Design the inner half of a small greased gearbox; 24,000 a year, indoors. Datum: output axis x = y = 0, joint face z = 0, depth positive.

- Shaft, 5.47 mm at most in the end wall, passes through; 6.5 N radial, 200 rpm.
- Fixed 2 mm pin at x = 12, ending 9 deep. Its crown wheel is 18 across, 2 to 4.4 deep; the 4.4 mm hub ends 6.9 deep.
- A 19 mm wheel, loose on the shaft, has its back 1.55 deep and needs support.
- Motor along x, axis in the joint: 20 mm, 15 over flats, face at x = 27.5, 6 mm nose. Its 6 mm pinion starts at x = 19.
- M3 cross bolts: x = 20.6, y = ±8.75.
- Lid: 2.2 mm tapping screws at x = 24.3, y = ±5.8, 5.8 deep; 1.5 mm pegs at x = -8.7, y = ±8.7, 1.8 long.
- Motor strap: 4.6 mm square window from x = 30.2, leg 8.7 deep.
- Clamped faces 9.4 deep; height 23.4.

Everything goes in from the joint face, so the half is an open tray that one straight pull can mould. ABS is stiff, takes tapping screws, and carries 6.5 N at 200 rpm in a plain bore. Walls are 1.4 mm, in the neck 1.15 mm over the motor's flats and 1.6 mm round its sides, with 0.8° of draft.

The shaft bore is 5.65 mm. A 1.4 mm boss outside lengthens it to 3.1 mm, for 6.5/(5.45 x 3.1) = 0.4 MPa. The pin's seat is closed by a smaller boss, and a step 7.0 deep gives the crown wheel's hub 0.1 mm of play.

The loose wheel rests on a collar that ends 1.65 deep. The crown wheel comes within 3 mm of the shaft axis, so the collar is open on that side.

The corners stay solid for the peg holes. The material round the bolts and screws leaves a 7.2 mm passage for the pinion. A neck to x = 38 holds the motor by its round and its flats, and carries a ramped lug for the strap. A small holed tab stands on the nose.

The part in CadQuery (millimetres):

```python
"""Gearbox base."""

import math
import cadquery as cq

RIM_DRAFT = 0.2
HUB_R = 4.2
BOX_H, BOX_W, BOX_WALL, BOX_CORNER = 23.4, 18.8, 1.4, 3.5
BOX_NOSE, BOX_END, NECK_END, NECK_W = -BOX_H / 2, 27.5, 38, 17.4
BOX_FLOOR = BOX_W / 2 - BOX_WALL
DRAFT = 0.8
BOLT_X, BOLT_PITCH = 20.6, 17.5  # the usual TT gearmotor fixing
CASE_SCREW_X, CASE_SCREW_Y, CASE_SCREW_SEAT = 24.3, 5.8, 7.2
PEG_AT, PEG_D = 8.7, 1.5
NOSE_TAB = (5, 5, 1.3)
LUG_X, LUG_L, LUG_W, LUG_H = 30.5, 4, 4, 1.5
MODULE = 0.5
THIRD_PINION = 12
OUTPUT = 36
PIN_X = MODULE * (OUTPUT + THIRD_PINION) / 2
PIN_D, PIN_L = 2, 18
RUNNING = 0.2
END_PLAY = 0.1
CROWN_HUB = -6.9
SECOND_BACK = -1.55
THIRD_TOP = 7.6
GEAR_HUB_D, OUTPUT_HUB_D = 4.4, 7.6
COLLAR_R, BOSS_H = (3.2, 4.6), 1.4
JOURNAL_D = 5.45
MOTOR_D = 20
MOTOR_FLATS = 15
MOTOR_NOSE_D = 6


def polar(r, degrees):
    return r * math.cos(math.radians(degrees)), r * math.sin(math.radians(degrees))


def cylinder(r, height, x=0, z=0):
    """An upright cylinder standing on z."""
    return cq.Workplane("XY", origin=(x, 0, z)).circle(r).extrude(height)


def motor_room(length):
    """The seat for the motor in the neck, from the bulkhead on."""
    return (
        cq.Workplane("XY", origin=(BOX_END - 0.11, 0, 0))
        .rect(length, 2 * MOTOR_D, centered=(False, True))
        .extrude(MOTOR_FLATS / 2 + 0.05, taper=DRAFT)
        .intersect(cq.Workplane("YZ").circle(MOTOR_D / 2 + 0.05).extrude(100, both=True))
    )


def core_pins(d, depth, points):
    """Drafted holes, d across where they start."""
    pin = cq.Solid.makeCone(d / 2, d / 2 - depth * math.tan(math.radians(0.6)), depth)
    return cq.Workplane("XY").pushPoints(points).eachpoint(lambda loc: pin.moved(loc))


def gearbox_half():
    """What base and lid share, with the joint face on z = 0."""
    inner = BOX_H / 2 - BOX_WALL
    room = [(BOX_END - BOX_WALL, 3.6), (21.3, 3.6), (17.9, 7.6), (17.9, inner), (-4.6, inner), (-inner, 4.6)]
    neck = (
        cq.Workplane("XY", origin=(BOX_END - 1, 0, 0))
        .rect(NECK_END - BOX_END + 1, 2 * BOX_H, centered=(False, True))
        .extrude(NECK_W / 2, taper=DRAFT)
        .intersect(cq.Workplane("YZ").circle(BOX_H / 2 - 0.05).extrude(100, both=True))
    )
    gear_room = (
        cq.Workplane("XY")
        .polyline(room + [(x, -y) for x, y in room[::-1]])
        .close()
        .extrude(BOX_FLOOR, taper=DRAFT)
        .edges("not <Z")
        .fillet(0.4)
    )
    outline = (
        cq.Sketch()
        .push([((BOX_NOSE + BOX_END) / 2, 0)])
        .rect(BOX_END - BOX_NOSE, BOX_H)
        .reset()
        .vertices("<X")
        .fillet(BOX_CORNER)
        .reset()
    )
    tab = (
        cq.Sketch()
        .push([(BOX_NOSE - NOSE_TAB[0] / 2 + 0.5, 0)])
        .rect(NOSE_TAB[0] + 1, NOSE_TAB[1])
        .reset()
        .vertices()
        .fillet(0.8)
        .reset()
        .push([(BOX_NOSE - NOSE_TAB[0] / 2, 0)])
        .circle(1.2, mode="s")
        .reset()
    )
    # the strap's lug, with a ramp toward the motor
    lug = (
        cq.Workplane("XZ")
        .polyline([
            (LUG_X, NECK_W / 2),
            (LUG_X + LUG_L, NECK_W / 2),
            (LUG_X + 1.4, NECK_W / 2 + LUG_H),
            (LUG_X, NECK_W / 2 + LUG_H),
        ])
        .close()
        .extrude(LUG_W / 2, both=True)
    )
    motor_nose = cq.Workplane("YZ", origin=(BOX_END - 1, 0, 0)).circle(MOTOR_NOSE_D / 2 + 0.03).extrude(2, both=True)
    half = (
        cq.Workplane("XY")
        .placeSketch(outline)
        .extrude(BOX_W / 2, taper=DRAFT)
        .faces(">Z")
        .edges()
        .fillet(0.5)
        .union(neck)
        .union(cq.Workplane("XY").placeSketch(tab).extrude(NOSE_TAB[2]))
        .union(lug)
        .cut(gear_room)
        .cut(motor_room(20))
        .cut(motor_nose)
        .union(cylinder(OUTPUT_HUB_D / 2 + 0.3, BOX_WALL, z=THIRD_TOP + END_PLAY))
        .union(cylinder(GEAR_HUB_D / 2 + 0.2, BOX_WALL, x=PIN_X, z=THIRD_TOP + END_PLAY))
        # locating boss, which closes the pin's seat
        .union(cq.Workplane(obj=cq.Solid.makeCone(2.1, 1.9, BOSS_H, cq.Vector(PIN_X, 0, BOX_W / 2))))
        # lengthens the journal
        .union(cq.Workplane(obj=cq.Solid.makeCone(HUB_R + RIM_DRAFT, HUB_R, BOSS_H, cq.Vector(0, 0, BOX_W / 2))))
        .cut(cylinder((JOURNAL_D + RUNNING) / 2, BOX_W, z=-1))
        .cut(cylinder(PIN_D / 2, PIN_L / 2 + RUNNING, x=PIN_X))
        .cut(core_pins(3.3, BOX_W / 2, [(BOLT_X, -BOLT_PITCH / 2), (BOLT_X, BOLT_PITCH / 2)]))
        # cores the thick corners
        .cut(core_pins(1.5, CASE_SCREW_SEAT - 1, [(25.2, y) for y in (-9.1, 9.1)]))
    )
    return half


# a collar carries the second wheel, open only toward the crown wheel
collar = (
    cq.Workplane("XY", origin=(0, 0, BOX_FLOOR))
    .moveTo(*polar(COLLAR_R[1], 50))
    .threePointArc((-COLLAR_R[1], 0), polar(COLLAR_R[1], -50))
    .lineTo(*polar(COLLAR_R[0], -50))
    .threePointArc((-COLLAR_R[0], 0), polar(COLLAR_R[0], 50))
    .close()
    .extrude(-(BOX_FLOOR + SECOND_BACK - END_PLAY), taper=DRAFT)
)

base = (
    gearbox_half()
    .union(cylinder(GEAR_HUB_D / 2 + 0.2, BOX_WALL, x=PIN_X, z=-CROWN_HUB + END_PLAY))
    .cut(cylinder(PIN_D / 2, BOX_WALL, x=PIN_X, z=-CROWN_HUB + END_PLAY))
    .union(collar)
    .cut(core_pins(1.85, BOX_FLOOR - 0.5, [(CASE_SCREW_X, -CASE_SCREW_Y), (CASE_SCREW_X, CASE_SCREW_Y)]))
    .cut(core_pins(PEG_D + 0.1, BOX_FLOOR - 1.5, [(-PEG_AT, -PEG_AT), (-PEG_AT, PEG_AT)]))
)

result = base
```
